This part closes the top of a robot's vertical arm, holds the screw that tightens its drive belt, and stops the arm at the bottom of its stroke. The arm is an aluminium profile, 60 x 30 mm, with two ports for M6 threads 12 mm either side of its centre on the long axis. From that centre, the belt's M5 tensioning screw stands at (10, 20) mm, x along the 60 mm side, and pulls up a clamp that ends 8 mm below the arm's top. A rubber buffer, 20 mm across, waits below at (47, 28). The upright plate that the arm slides along has its face at x = 58, and the cap must pass it. At worst the drive presses the arm onto it with 730 N. No screw head should stand above the top. Each robot has two such arms, so 400 are wanted yearly.

Both the belt screw and the buffer lie outside the arm's outline, so the cap grows an ear toward one corner. It runs out to (56, 33), past the buffer's centre by 9 and 5 mm, and stops 2 mm short of the plate. It therefore lands on most of the buffer, not all of it.

Bending decides the thickness. The buffer lifts the ear off the arm, so the arm's corner gives no support, and the bending grows as far as the near M6 screw. On the line through that screw and the belt screw, 730 N acts about 38 mm away, and the counterbores leave some 28 mm of width at the full 10 mm; that gives about 60 MPa, which 6061-T6 carries easily. The blow also pries the cap up about its far edge, with 730 x 43 / 15 = 2.1 kN on the two M6 screws.

Ten millimetres also sinks every head flush: 6 mm counterbores for the M6 screws and 5 mm for the M5. I mill it from a block in two set-ups, outline and holes from one side.

Without holes the cap could neither be screwed down nor tighten the belt. It therefore has two 6.6 mm through holes at (-12, 0) and (12, 0) with 11 mm counterbores, over the arm's ports, and one of 5.5 mm at (10, 20) with a 9.5 mm counterbore, for the belt screw, all sunk from the top to the depths above.

The part in FreeCAD (millimetres):

```python
"""Arm cap."""

import math
import FreeCAD as App
import Part
from FreeCAD import Vector

CROSS_SEAT = 1
GUIDE_20_TOP = 30
GUIDE_15_TOP = 28
CROSS_X = 167
PLATE_T = 12
PLATE_X = CROSS_X + CROSS_SEAT - GUIDE_20_TOP - PLATE_T
ARM_L = 60
ARM_W = 30
ARM_BACK = PLATE_X - GUIDE_15_TOP
ARM_X = ARM_BACK - ARM_L / 2
ARM_CAP_T = 10
ARM_CAP_EAR = (124, 48)


def outline(points):
    """A face through the points; a third number rounds that corner."""
    spots, corners, edges = [Vector(p[0], p[1], 0) for p in points], [], []
    for k, (p, v) in enumerate(zip(points, spots)):
        if len(p) > 2 and p[2]:
            r, a, b = p[2], (spots[k - 1] - v).normalize(), (spots[(k + 1) % len(spots)] - v).normalize()
            half = a.getAngle(b) / 2
            corners.append((v + a * (r / math.tan(half)), v + (a + b).normalize() * (r / math.sin(half) - r), v + b * (r / math.tan(half))))
        else:
            corners.append((v, None, v))
    for (start, middle, end), following in zip(corners, corners[1:] + corners[:1]):
        if middle is not None:
            edges.append(Part.Arc(start, middle, end).toShape())
        if (following[0] - end).Length > 1e-6:
            edges.append(Part.LineSegment(end, following[0]).toShape())
    return Part.Face(Part.Wire(edges))


def make_arm_cap():
    """Its ear carries the belt's jack screw and lands on the buffer."""
    x, y, a, b = ARM_CAP_EAR[0] - ARM_X, ARM_CAP_EAR[1] - ARM_W / 2, ARM_L / 2, ARM_W / 2
    profile = outline([(-a, -b, 1.5), (a, -b, 1.5), (a, b - 4, 6), (x, b + 2, 4), (x, y, 4), (-6, y, 4), (-a, b, 1.5)])
    part = profile.extrude(Vector(0, 0, ARM_CAP_T))
    for x, y, clear, head, sink in ((-12, 0, 6.6, 11, 6), (12, 0, 6.6, 11, 6), (10, 20, 5.5, 9.5, 5)):  # two M6 screws into the arm, and the belt's M5 screw
        part = part.cut(Part.makeCylinder(clear / 2, ARM_CAP_T, Vector(x, y, 0)))
        part = part.cut(Part.makeCylinder(head / 2, sink, Vector(x, y, ARM_CAP_T - sink)))
    return part


result = make_arm_cap()
Part.show(result)
```
